Needed: a hold-down for the two batteries of a ride-on scooter, removable with one spanner.

- Datum: the batteries' level tops. Together they are 154.5 mm wide and weigh 11.5 kg.
- They stand in an aluminium tray whose walls are 161 mm apart outside. An M5 stud stands out of each wall at mid-length, 116.5 mm below the datum, and takes a lock nut.
- Frame rails leave 7 mm beside each wall, and the tray's flange has a gap 40 mm long there.
- The terminals are 72 mm ahead of and behind the middle, and must stay free.
- Shocks lift the batteries with up to 340 N.
- 300 a year.

The studs point sideways, so a U that drops over the batteries from above reaches both without threading anything through. I bend it from 1.5 mm aluminium 5052-H32, 161 mm wide inside to lie on the tray's walls.

It is 30 mm wide, which passes the 40 mm gap with 5 mm at each side and keeps far from the terminals.

Each leg ends in a slot, 5.5 mm wide and open at the bottom, so the strap slides down over studs that are already in place. The slot runs 5.75 mm past the stud's centre, which leaves the strap 3.25 mm of travel, and it can be pressed down hard before the nuts are tightened.

The nuts then hold it by friction. Each leg sees 170 N; a nut that clamps with 3 kN holds about 450 N. But beside the slot a bare M5 nut, with its 6.9 mm face, has only 4 mm² to bear on. That is 750 MPa, and the sheet yields at about 160: the nut would sink in and lose its grip, and a shock could then pull the open slots up off the studs. So an M5 washer, 10 mm across and 1 mm thick, goes under each nut. It bears on 26 mm², at 115 MPa, and the studs, 33 mm below the rails, stand out 10.5 mm, which is long enough for it. Beside the slot the stress is only 170 / 37 = 5 MPa. The corners see more: the batteries' edges push up 4 mm inside the middle of each leg's sheet, which bends the strap with 170 x 4 / 11.25 = 60 MPa, still well under yield.

CAD program (CadQuery, mm):

```python
"""Battery strap. z = 0 lies on the batteries. Open slots slide down over the tray's studs."""

import cadquery as cq

SHEET = 1.5
SHEET_BEND = 1.5
CLEAR = {3: 3.4, 4: 4.5, 5: 5.5, 6: 6.6, 8: 9, 10: 10.4}  # holes for screws
BATTERY = (181, 77, 170)
PAN_Z, PAN_Y, FLANGE_Y = 240, 79, 112  # battery tray: underside above the floor, inside half width, edge of the flanges
STRAP_W = 30
STUD_Z = 295
BATTERY_TOP = PAN_Z + SHEET + BATTERY[2]

leg, stud = PAN_Y + 1.5 * SHEET, STUD_Z - BATTERY_TOP
inner, outer = leg - SHEET / 2, leg + SHEET / 2

strap = (
    cq.Workplane("YZ")
    .polyline([
        (-outer, stud - 10), (-outer, SHEET), (outer, SHEET), (outer, stud - 10),
        (inner, stud - 10), (inner, 0), (-inner, 0), (-inner, stud - 10),
    ])
    .close()
    .extrude(STRAP_W / 2, both=True)
)
# inside of the bends, then outside
strap = strap.edges("|X").edges(">>Z[-2]").fillet(SHEET_BEND)
strap = strap.edges("|X").edges(">Z").fillet(SHEET_BEND + SHEET)

slots = (
    cq.Workplane("XZ")
    .center(0, stud - 10)
    .slot2D(26 + CLEAR[5], CLEAR[5], 90)  # an M5 washer under each nut spans it
    .extrude(FLANGE_Y, both=True)
)

result = strap.cut(slots)
```
